Three cables enter the foot of a robot arm through one opening. We want a piece for that opening which carries their sockets, so that sockets can be wired and changed without touching the casting. Volume is 1,000 a year.

The casting's face is 100 mm wide and 80 mm high. Its window is 62 × 55 mm, centred across the face and 39.5 mm above the sole. Around the window the casting has M4 threads at ±37 mm across and ±24.5 mm up from the window's centre.

The sockets screw in from outside:
- one power socket, thread M20 × 1.5, flange 26 mm, with a stiff cable 11 mm thick;
- two signal sockets, thread M16 × 1.5, flange 20 mm.

Each plug has a coupling nut turned by hand: 26 mm across for power, 16 mm for signals. Someone will trip over the cables one day.

The sockets have no nuts of their own, so the plate must hold their threads. At a pitch of 1.5 mm, 6 mm of aluminium gives four turns, and 6061 taps cleanly. The blank is laser cut, 84 × 65 mm, then drilled and tapped on the mill.

The heavy power cable goes at the bottom on the centre line, 11.5 mm below the window's centre, where its weight hangs closest to the sole. The signal sockets sit side by side above it, 17.5 mm up and 17 mm to each side.

That puts each signal socket 33.6 mm from the power socket. Between the coupling nuts 33.6 − 13 − 8 = 12.6 mm remains for fingers. The two signal nuts are 18 mm apart.

Four countersunk M4 screws hold the plate on the casting, so their heads stay out of the way of hands and plugs.

CAD program (OpenSCAD, mm):

```openscad
// Connector plate.

$fn = 96;

eps = 0.2;

PLATE_W = 84;  // connector plate
PLATE_Z = [7, 72];
PLATE_T = 6;
POWER_Z = 28;  // its sockets
SIGNAL_Z = 57;
SIGNAL_Y = 17;
POWER_D = 20;
SIGNAL_D = 16;
SCREW_M = 4;
SCREW_CLEAR = 4.5;
SUNK_HEAD = 2.24;

PLATE_H = PLATE_Z[1] - PLATE_Z[0];
PLATE_MID = (PLATE_Z[0] + PLATE_Z[1]) / 2;
corner = 4;

PLATE_SCREWS = [
    for (x = [1, -1], y = [1, -1])
        [x * (PLATE_W / 2 - 5), y * (PLATE_H / 2 - 8)]
];

module rounded_rectangle(w, h, r) {
    offset(r = r)
        square([w - 2 * r, h - 2 * r], center = true);
}

// A through hole with a 90 degree countersink, going down from z = 0.
module sunk(d, sink, depth) {
    r = d / 2;
    rotate_extrude()
        polygon([
            [0, -depth - eps],
            [r, -depth - eps],
            [r, r - sink / 2],
            [sink / 2 + eps, eps],
            [0, eps]
        ]);
}

difference() {
    linear_extrude(height = PLATE_T)
        difference() {
            rounded_rectangle(PLATE_W, PLATE_H, corner);

            // power socket
            translate([0, POWER_Z - PLATE_MID])
                circle(d = POWER_D);

            // signal and safety sockets
            for (x = [SIGNAL_Y, -SIGNAL_Y])
                translate([x, SIGNAL_Z - PLATE_MID])
                    circle(d = SIGNAL_D);
        }

    for (p = PLATE_SCREWS)
        translate([p[0], p[1], PLATE_T])
            sunk(SCREW_CLEAR, SCREW_M * SUNK_HEAD, PLATE_T);
}
```
